This block carries a fixed syringe head out in front of a machine's upright, across two rails that run on behind it. Take the centre line, the upright's front face and the head's lower edge as datum. The head's back plate stands 35 mm ahead of the upright; four M5 screws run from the upright through to it at x = ±40, heights 6.5 and 25.5, and 4 mm pins locate both faces at x = ±40, height 16. The rails occupy x = ±18 to ±33 and stand 9.5 mm out from the upright. A carriage above comes down to height 32, one below rises to -28.5, and the opening is 95 wide. Seal drag of 300 N and 17 N of head weight act 80 mm ahead of the upright. Yearly quantity: 150.

Load first: 317 N at 80 mm is 25 N·m on the upright's face. Tipping about the lower edge, the upper screws each take about 470 N, little for an M5. So the joint can be short, and the screws can pass straight through the block and clamp upright, bridge and head in one stack.

The block is milled from 6061-T6, 92 wide, 35 deep and 30.5 high. That height leaves 1.5 mm under the upper carriage.

A recess 69 wide and 15.5 deep lets the rails through, with 1.5 mm beside them and 6 mm in front. What remains at the back are two feet, 11.5 wide, which bear on the upright right around the screws. The recess corners have a 6.5 mm radius for a stout cutter.

Pins are pressed into blind reamed holes in both faces, so the head's position passes from upright to head without depending on screw clearance.

The model, in CadQuery:

```python
"""Bridge. The upright's front face is at y = 31, and y grows to the rear. The solid stands on z = 0, the head's lower edge; the height constants count that edge as BRIDGE_Z."""

import cadquery as cq

SIDES = (-1, 1)
CLEARANCE = {2.5: 2.9, 3: 3.4, 4: 4.5, 5: 5.5, 6: 6.6}
DOWEL_D = 4
DOWEL_L = 12
DOWEL_TIGHT = 3.98
UPRIGHT_Y = 31
UPRIGHT_T = 12
UPRIGHT_BACK = UPRIGHT_Y + UPRIGHT_T
RAIL_X = 25.5
RAIL_SEAT = 0.5
BLOCK_H = 16
PLUNGER_DOWN = 2
CARRIAGE_HALF = 46
CARRIAGE_Z = (64, 229.5)
CARRIAGE_BACK = UPRIGHT_Y + RAIL_SEAT - BLOCK_H
BACK_Y = -4
BRIDGE_Z = 195.5
BRIDGE_SCREW_X = 40
BRIDGE_SCREW_Z = (202, 221)
BRIDGE_TOP = CARRIAGE_Z[1] - PLUNGER_DOWN - 1.5


def dowel_seat(body, plane, points):
    """Reamed blind holes that a dowel is pressed into."""
    return (
        body.copyWorkplane(plane)
        .pushPoints(points)
        .cskHole(DOWEL_TIGHT, DOWEL_D + 0.6, 90, depth=DOWEL_L / 2 + 1)
    )


BRIDGE_SCREWS = [(s * BRIDGE_SCREW_X, z) for s in SIDES for z in BRIDGE_SCREW_Z]
BRIDGE_DOWELS = [(s * BRIDGE_SCREW_X, sum(BRIDGE_SCREW_Z) / 2) for s in SIDES]

height = BRIDGE_TOP - BRIDGE_Z
back = cq.Workplane("XZ", origin=(0, BACK_Y, -BRIDGE_Z))
front = cq.Workplane("ZX", origin=(0, UPRIGHT_Y, -BRIDGE_Z))

pocket = (
    cq.Workplane("XY", origin=(0, CARRIAGE_BACK, 0))
    .box(2 * (RAIL_X + 9), UPRIGHT_BACK - CARRIAGE_BACK, height, centered=(True, False, False))
    .edges("|Z")
    .fillet(6.5)
)

part = (
    cq.Workplane("XY", origin=(0, BACK_Y, 0))
    .box(2 * CARRIAGE_HALF, UPRIGHT_Y - BACK_Y, height, centered=(True, False, False))
    .cut(pocket)
    .copyWorkplane(back)
    .pushPoints(BRIDGE_SCREWS)
    .hole(CLEARANCE[5], UPRIGHT_Y - BACK_Y)
)
part = dowel_seat(part, back, BRIDGE_DOWELS)
part = dowel_seat(part, front, [(z, x) for x, z in BRIDGE_DOWELS])

result = part
```
